The user of an impact wrench reverses it with thumb or forefinger, from either side of the housing. Half way between the two directions the trigger must be blocked. One part does both jobs.

Datum: the pivot of the switch's reversing lever, at the switch's top face; x forwards, heights upwards, sideways from the middle.
- The lever's pin is 3 mm across, 16 mm from the pivot, and rises to height 9. It moves 2.5 mm to each side. The lever's arm reaches height 2.3 and x = 18. A detent in the switch holds each position.
- The trigger's lug is 2 mm wide, with its rear face at x = 27 and its top at height 4.9. It moves back 7 mm when free. A squeeze puts up to 30 N on it.
- The housing's outer faces are 16.3 mm from the middle, and the inner faces of its walls 11 mm. Windows can be cut to suit.
- Height limit 12, as the lamp's leads run above.
- Dust, grease, gloves. 100,000 a year.

A bar that passes through both walls can be pushed from either side. It is 38 mm long, so with 2.5 mm of travel one end stands 5.2 mm out while the other is still 0.2 mm proud. A collar reaching 8.5 mm each way meets the inner walls after exactly 2.5 mm, which spares the switch's lever.

A slot underneath, 3.2 mm wide, takes the 3 mm pin. It is 5 mm long, as the pin swings on an arc.

The lock is a post 2 mm wide under the bar. In the middle it stands 0.3 mm behind the trigger's lug and overlaps it by 2 mm in height. At either end it has moved aside and clears the lug by 0.5 mm. The post is 5.7 mm long in the direction of the push, so 30 N at its tip bends it with only 30 × 2.6 / 10.8 = 7 MPa.

That suits injection-moulded ABS. Pockets from below and above keep the walls near 2 mm, except at the collar, where the wall is 4.1 mm thick; any sink there stays inside the housing. All the pockets open along one pull.

A rib across each of the two long pockets underneath shuts off a way for dust. The pockets reach 17 mm from the middle, so without the rib the end that stands out would show 3.2 mm of open pocket, which leads over the housing's wall to the switch. The rib is 2 mm thick, from 12.7 to 14.7 mm from the middle, and goes down to the bar's underside. At least 1.1 mm of it is within the wall's thickness at either end of the travel.

The model, in CadQuery:

```python
"""Direction slider. The brief's datum lies at x = -10, y = 0, z = 198 here."""

import cadquery as cq

DRAFT = 0.6
TRIGGER_REAR = 17
TRIGGER_LUG, LOCK_POST = (23, 1, 202.9), (11, 200.9)  # front, half width, top; rear, foot
SLIDER, SLIDER_HALF, SLIDER_TRAVEL, SLIDER_STOP = (2, 19, 203.5, 209.5), 19, 5, 11


def drawn(x0, x1, half, r, a, b, draft, y=0):
    """A rounded rectangle extruded from level a up to level b, growing by the draft angle on its way."""
    face = cq.Sketch().rect(x1 - x0, 2 * half).vertices().fillet(r)
    return (
        cq.Workplane("XY", origin=((x0 + x1) / 2, y, a))
        .placeSketch(face)
        .extrude(b - a, taper=-draft)
    )


x0, x1, z0, z1 = SLIDER
collar = SLIDER_STOP - SLIDER_TRAVEL / 2

part = (
    cq.Workplane("XY", origin=((x0 + x1) / 2, 0, (z0 + z1) / 2))
    .box(x1 - x0, 2 * SLIDER_HALF, z1 - z0)
    .edges("|Y").fillet(2.9)
    .faces("|Y").edges().fillet(0.8)
)

# stops against the housing
stops = (
    cq.Workplane("XY", origin=(x0 - 1.7, -collar, z0 + 1))
    .box(3.7, 2 * collar, z1 - z0 - 2, centered=False)
)
part = part.union(stops)

# pockets underneath; the rib left across each side stays in the housing's wall and keeps dust out
for s in (-1, 1):
    for near, far, r in ((3.6, 12.7, 1), (14.7, 17, 0.5)):
        part = part.cut(
            drawn(x0 + 2.4, x1 - 2.4, (far - near) / 2, r, z0, z1 - 2, -1, y=s * (near + far) / 2)
        )

# takes the reversing lever's pin
part = part.cut(drawn(x0 + 2, LOCK_POST[0] - 2, 1.6, 1, z0, z1 - 2, -DRAFT))

# half way over, it blocks the trigger
part = part.union(
    drawn(LOCK_POST[0], TRIGGER_REAR - 0.3, TRIGGER_LUG[1], 0.3, LOCK_POST[1], z0 + 1, DRAFT)
)

slider_core = drawn(LOCK_POST[0] - 0.2, x1 - 2.4, 1.6, 1, z0 + 2, z1, DRAFT)
result = part.cut(slider_core)
```
